- Guides the small brass stop tube through which a claw's hoisting cord runs. The rising claw lifts the tube to work a switch.
- Datum: lower edge of an upright steel plate, on the cord's line; the cord hangs 7 mm in front of the plate.
- Tube: 6 mm outside, moves 2.6 mm up and down. At rest its 13 mm collar must sit 18 mm above the datum.
- A coil spring, 8 mm across, pushes the tube down. It needs a seat about 6 mm above the datum.
- The plate has two M3 threads, 8 mm to each side and 12 mm up.
- Room in front of the plate: 30 mm.
- Load: a few newtons sideways from the swinging claw. The plate itself takes the hoist's pull.
- One a machine, 600 a year; no grease.

A short tube has to slide freely though the cord tugs it sideways, and nobody will oil it. Acetal against brass does that dry.

At this number and with such light loads a mould is not worth having. The block is sawn from bar, 24 x 12 x 14 mm, then drilled and reamed in a jig.

Its height of 12 mm comes from its two ends: the top face stops the tube's collar, and the underside seats the spring. It also makes the guide twice as long as the tube is thick, which keeps the tube from tilting and sticking. The bore is reamed to 6.1 mm for a 6 mm tube.

The depth of 14 mm puts the bore in the middle, 7 mm from the plate, with almost 4 mm of wall in front and behind. Two 3.4 mm holes, 16 mm apart, pass straight through for the screws and leave about 3 mm of material beside the bore.

The part in FreeCAD (millimetres):

```python
"""Guide block, lying on the face that meets the plate.

z points away from the plate, and y (BACK) up along the tube. The origin lies on the plate, 12 mm above its lower edge.
"""

import FreeCAD as App
import Part
from FreeCAD import Vector

UP = Vector(0, 0, 1)
BACK = Vector(0, 1, 0)
BOTH = (-1, 1)
CLEAR_M3 = 3.4
CORD_OUT = 7
BLOCK_W, BLOCK_Y, BLOCK_H, BLOCK_PITCH = 24, 6, 12, 16
STOP_D = 6


def holes(shape, d, points, axis=UP, reach=6):
    """Cuts holes that reach so far to each side of the points."""
    return shape.cut([Part.makeCylinder(d / 2, 2 * reach, Vector(*p) - axis * reach, axis) for p in points])


BLOCK_SCREWS = [(s * BLOCK_PITCH / 2, BLOCK_Y + BLOCK_H / 2) for s in BOTH]

block = Part.makeBox(BLOCK_W, BLOCK_H, 2 * CORD_OUT, Vector(-BLOCK_W / 2, -BLOCK_H / 2, 0))
block = holes(block, STOP_D + 0.1, [(0, 0, CORD_OUT)], BACK, BLOCK_H)
block = holes(block, CLEAR_M3, [(x, 0, CORD_OUT) for x, _ in BLOCK_SCREWS], reach=CORD_OUT)

result = block
Part.show(result)
```
